Heights are from the bowl's seat, angles from the outlet's tangent point.
- Round wall of a vibrating feeder bowl. It holds in 20 kg of dry steel sleeves, 10 mm in diameter and 20 mm long, and carries the track that they climb.
- The floor, a 3 mm plate of 435.8 mm diameter, lies inside its lower edge. A tab on the floor, 12 mm wide, reaches out to 219.5 mm radius at 94.2° anticlockwise.
- The spiral track's outer edge is at 217.9 mm radius.
- The outlet is a straight channel, put in from above. It leaves clockwise along the tangent, lies between 204 and 220 mm from the axis, and has its underside at 138 mm.
- A wiper's foot, 12 mm wide, is attached inside at 60° anticlockwise, from 145 to 159 mm high.
- Outside the wall, fixed parts begin at 224 mm radius; above it, at 163 mm height. The bowl shakes at 100 Hz.
- Make 100 a year.

Track, floor, outlet and wiper are all welded to this wall, so it is a plain cylinder of weldable 304 sheet, which stays clean without oil. A 2 mm blank is laser cut with its notches, rolled to 440 mm outside diameter and butt welded opposite the outlet. The 436 mm bore leaves 0.1 mm round floor and track.

It is 160 mm high. The wiper's foot reaches 159 mm, and the fixed parts above start at 163 mm.

For the outlet, the wall is cut down to 138 mm over 23°, about 88 mm of its length. The wall's outside curves clear of the channel's inner side at acos(204/220) = 22°, so a shorter notch would leave metal across the channel. The notch is open at the top, because the channel comes in from above.

A second notch at the lower edge, 12.4 × 3 mm, takes the floor's tab with 0.2 mm play at each side. It sets the floor's angle for welding.

CAD program (build123d, mm):

```python
"""Bowl wall. z = 0 is the bowl's seat; the outlet's tangent point, from which the brief counts its angles, lies at 270°, on -y."""

from math import acos, atan2, cos, degrees, hypot, radians, sin
from build123d import *

UP = (Align.CENTER, Align.CENTER, Align.MIN)
BOWL_D, BOWL_H, BOWL_T, FLOOR_T = 440, 160, 2, 3
BOWL_R = BOWL_D / 2 - BOWL_T
OUTLET_H = 140
OUTLET_W = 12
OUTLET_NOTCH = 23
OUTLET_TURN = 270
OUTLET_R = BOWL_R - OUTLET_W / 2
FLOOR_TAB_W, FLOOR_TAB_PLAY = 12, 0.4  # the floor's tab, in a notch of the wall, sets the floor's angle to the outlet for welding
MAGAZINE_AT = (-178, -199.5)


def polar(radius, angle):
    return Vector(radius * cos(radians(angle)), radius * sin(radians(angle)))


def tangent(point, radius, side):
    """The angle at which a line from point touches the circle, anticlockwise (1) or clockwise (-1) from it."""
    return degrees(atan2(point[1], point[0]) + side * acos(radius / hypot(*point))) % 360


BOWL_TURN = tangent(MAGAZINE_AT, OUTLET_R, 1) - OUTLET_TURN


def prism(plane, points, amount, both=False, mode=Mode.ADD, rounds=()):
    """A polygon extruded along the plane's normal; rounds lists (corner, radius)."""
    with BuildSketch(plane, mode=Mode.PRIVATE) as outline:
        Polygon(*[tuple(point)[:2] for point in points], align=None)
        for corner, radius in rounds:
            fillet(outline.vertices().sort_by_distance((*tuple(points[corner])[:2], 0))[0], radius)
    extrude(outline.sketch, amount, dir=plane.z_dir, both=both, mode=mode)


with BuildPart() as wall:
    Cylinder(BOWL_D / 2, BOWL_H, align=UP)
    Hole(BOWL_R)
    prism(Plane.XY.offset(OUTLET_H - BOWL_T), [(0, 0), polar(BOWL_D, OUTLET_TURN - OUTLET_NOTCH), polar(BOWL_D, OUTLET_TURN)], BOWL_H, mode=Mode.SUBTRACT)
    with Locations(Rot(0, 0, -BOWL_TURN) * Pos(BOWL_R, 0)):
        Box(4 * BOWL_T, FLOOR_TAB_W + FLOOR_TAB_PLAY, FLOOR_T, align=UP, mode=Mode.SUBTRACT)

result = wall.part
```
